Please design the stiffener for the soldering robot's deck, a 2 mm steel sheet that people lean on with up to 200 N. Four identical pieces run front to back beneath it, 800 a year.

Measure from the deck's centreline, front edge and underside. A supporting lip reaches back to 12 mm from the front edge, and the rear bend starts at 511 mm. The inner pair also carries a loose hatch, whose opening has its long edges 69 mm either side of the centreline; give the hatch at least 6 mm to lie on. Moving parts come to within 86 mm of the centreline there. The outer pair has free space from 214 mm outward. Cables cross 27 mm below the underside; between the inner pair others rise to 5 mm below it, as far out as 80 mm from the centreline. The space is dry and indoors.

The load is a hand at mid-length, and the height is limited to 27 mm, so I use a bent angle of 2 mm DC01, 25 mm deep and 492 mm long. It starts 3 mm behind the front lip and ends 4 mm before the rear bend.

Taken on its ends, with the deck only keeping it from moving sideways, it sees 200 x 492 / 4 = 24.6 N m. With a section modulus of 312 mm³ that is 79 MPa, and it sags about 0.4 mm.

The flange is 22 mm wide. On the inner pair, with the web's outer face 83 mm from the centreline, 8 mm reaches under the hatch opening. Another 10 mm lies flat against the deck, and the bend takes the last 4 mm. Spot welds in 2 mm sheet need an overlap of about 16 mm, so short MIG welds hold the angle instead, laid in the groove between the bend and the deck and kept flush with the web. The web stays 3 mm clear of the moving parts and 1 mm clear of the cables inside it, so its cut edges are deburred.

The angle has no holes and is the same from end to end, so half a turn makes the left-hand piece into the right-hand one. It is laser cut, bent, welded on and painted with the deck.

CAD program (OpenSCAD, mm):

```openscad
// Deck rib, right-hand piece.
//
// x = 0 is the web's outer face, y = 0 the middle of the length and z = 0 the deck's underside.
// RIB_Y counts from a line 217 mm behind the deck's front edge; only its length is used here.

$fn = 96;

SHEET = 2;
RIB = [22, 25];
RIB_Y = [-202, 290];

flange = RIB[0];
web = RIB[1];

function size(span) = abs(span[1] - span[0]);

// The section of a bent sheet, with its outer corner at the origin.
module bent(t, flange, web) {
    middle = [-2 * t, -2 * t];
    step = 360 / $fn;
    polygon(concat(
        [[0, -web]],
        [for (a = [0:step:90]) middle + 2 * t * [cos(a), sin(a)]],
        [[-flange, 0], [-flange, -t]],
        [for (a = [0:step:90]) middle + t * [sin(a), cos(a)]],
        [[-t, -web]]
    ));
}

rotate([90, 0, 0])
    linear_extrude(height = size(RIB_Y), center = true)
        bent(SHEET, flange, web);
```
